- The outer half of a drone's folding arm: it carries a motor at one end and is held in a hinge at the other. 120 a year.
- Distances count from the end in the hinge.
  - 0 to 57: hinge sleeve, 50.2 mm bore, riveted with 4 mm rivets through both flanks at 35.
  - 549 to 694: the motor's controller sits on top, in a 50.2 mm seat. At 608 its 23 mm plastic bush enters the tube and brings the leads out.
  - 695 to 801: motor mount, 50.2 mm bore. Four 2.5 mm pins enter the flanks at 740 and 759 and keep the motor upright.
  - 746: rotor axis.
- Inside: two leads of 6.5 mm and one of 4 mm, lying in waves for slack.
- Load: 410 N upward at the rotor axis.
- Price matters more than the last few grams.
- Outdoors.

Two clamps with 50.2 mm bores call for a 50 mm tube, and price points to drawn stock: 7075-T6 with a 1.5 mm wall, sawn to 801 mm so that it ends flush with the mount.

The worst bending is at the hinge sleeve's edge: 410 N × 689 mm = 282 N m. Over the tube's 2,690 mm³ that is 105 MPa, about a fifth of yield. The 47 mm inside leaves the leads room for their waves. Bare 7075 corrodes outdoors, so the drilled tube gets a conversion coat all over, and paint between the two clamps only. Drawn tube can measure 50.15 mm, which leaves 0.025 mm a side in their bores, too little for paint.

All holes are drilled in one jig, which also sets their angles. The rivet holes (4.1 mm) and the pins' holes (2.6 mm) lie on the flanks, where bending puts little stress. The leads' hole is 23.2 mm and has to be on top, but there the moment is only 57 N m. With the hole taken out of the section, the stress is about 34 MPa, before its rise at the hole's edge.

The part in build123d (millimetres):

```python
"""Outer tube, along z from its end in the hinge; its top is at -x and its flanks at -y and +y."""

import math
from collections import namedtuple
from build123d import *

FOLD_AT = 640  # centre to fold pin
MOTOR_AT = 1400  # centre to rotor axis
PITCH = {3: 0.5, 4: 0.7, 5: 0.8, 6: 1, 8: 1.25, 10: 1.5}
RIVET_HOLE = 4.1
TUBE_D, TUBE_WALL = 50, 1.5
TUBE_PAST = 55
SLEEVE_STOP = 14  # fold pin to the tube's end in the hinge
SLEEVE_RIVET = 49
SET_SCREWS = (-6, 13)
DOG = (2.5, 2)
SADDLE_AT = -138
ENTRY_BUSH = (23, 20, 11.5)
LOW = (Align.CENTER, Align.CENTER, Align.MIN)
Bore = namedtuple("Bore", "kind d at way depth lead", defaults=[0])


def polar(radius, degrees):
    return radius * math.cos(math.radians(degrees)), radius * math.sin(math.radians(degrees))


def facing(at, way):
    """A place whose z points along way."""
    return Plane(at, z_dir=way).location


def bore(holes):
    """Cuts these holes in the part that is being built."""
    for hole in holes:
        with Locations(facing(hole.at, hole.way)):
            Cylinder(hole.d / 2, hole.depth, align=LOW, mode=Mode.SUBTRACT)
            if hole.kind == "tap":
                Cylinder((hole.d - PITCH[hole.d]) / 2, hole.depth + 3 * PITCH[hole.d], align=LOW, mode=Mode.SUBTRACT)
            if hole.lead:
                Cone(hole.d / 2 + hole.lead, hole.d / 2, hole.lead, align=LOW, mode=Mode.SUBTRACT)


def ring(outer, inner, length):
    with BuildPart() as piece:
        Cylinder(outer / 2, length, align=LOW)
        Hole(inner / 2)
    return piece.part


OUTER_TUBE_L = MOTOR_AT + TUBE_PAST - FOLD_AT - SLEEVE_STOP


def tube_holes(d, z, turn=0):
    """A hole in either side of an arm tube, turned about it."""
    return [Bore("drill", d, (*polar(-TUBE_D / 2, a), z), (*polar(1, a), 0), 2 * TUBE_WALL) for a in (turn + 90, turn - 90)]


def outer_tube_holes(cant):
    """The rivets' holes, and those that turn with the motor's sideways lean (cant, here 0): four for the mount's pins, and one for the leads' bush."""
    rotor = OUTER_TUBE_L - TUBE_PAST
    return [*tube_holes(RIVET_HOLE, SLEEVE_RIVET - SLEEVE_STOP), *[hole for x in SET_SCREWS for hole in tube_holes(DOG[0] + 0.1, rotor + x, cant)],
            Bore("drill", ENTRY_BUSH[0] + 0.2, (*polar(-TUBE_D / 2, cant), rotor + SADDLE_AT), (*polar(1, cant), 0), 6)]


d = TUBE_D
wall = TUBE_WALL
length = OUTER_TUBE_L
holes = outer_tube_holes(0)

with BuildPart() as piece:
    add(ring(d, d - 2 * wall, length))
    bore(holes)

result = piece.part
```
